- Keeps a loose battery pack from lifting, sliding or rattling in a small indoor robot. The pack is drawn out sideways for fresh cells, so nothing may lock it.
- Pack: 106 g (1 N), resting on the lower deck.
- Datum: the crown line of the pack's upper front cell; x toward the rear, z up; mm.
- Cell: 14.4 across, 50.3 long, its crown free along its length.
- Upper deck: its flat underside is at z = 15.3. Forward of x = 1 it is solid but for a few small holes; behind that it is open.
- Posts hang from that deck ahead of the cell; their nearest corners are at x = −8.7.
- One is needed.

Something has to press the pack down and still let it slide out. A block of self-adhesive foam, stuck to the upper deck, does that without a catch, and takes up the scatter of deck spacing and holder.

The free height is 20 mm in a 15.3 mm gap, so the foam is squeezed by about a quarter. I estimate 5 N of press, to be tested. With a friction of 0.3, the pack then resists 0.3 × (5 + 1) = 1.8 N under its base alone, more than its own weight.

The pad is 12 mm wide and 28 mm long. It is set 2.5 mm forward of the crown line, from x = −8.5 to 3.5. So it clears the posts, and 9.5 mm of its width sticks to the deck. The corners are rounded to 2 mm. The outline is laser-cut from sheet, liner down.

CAD program (FreeCAD, mm):

```python
"""Pack pad. Self-adhesive foam under the upper deck. It is drawn at its free height, into the cell that it presses.
Its origin is the middle of the stuck face, at x = -2.5 and z = 15.3 in the brief's datum; here z points down, toward the cell."""

import FreeCAD as App
import Part
from FreeCAD import Vector

PACK_PAD = (12, 28, 20)

pad = Part.makeBox(*PACK_PAD, Vector(-PACK_PAD[0] / 2, -PACK_PAD[1] / 2, 0))
upright = [e for e in pad.Edges if e.BoundBox.ZLength > PACK_PAD[2] / 2]
pad = pad.makeFillet(2, upright)

result = pad
Part.show(result)
```
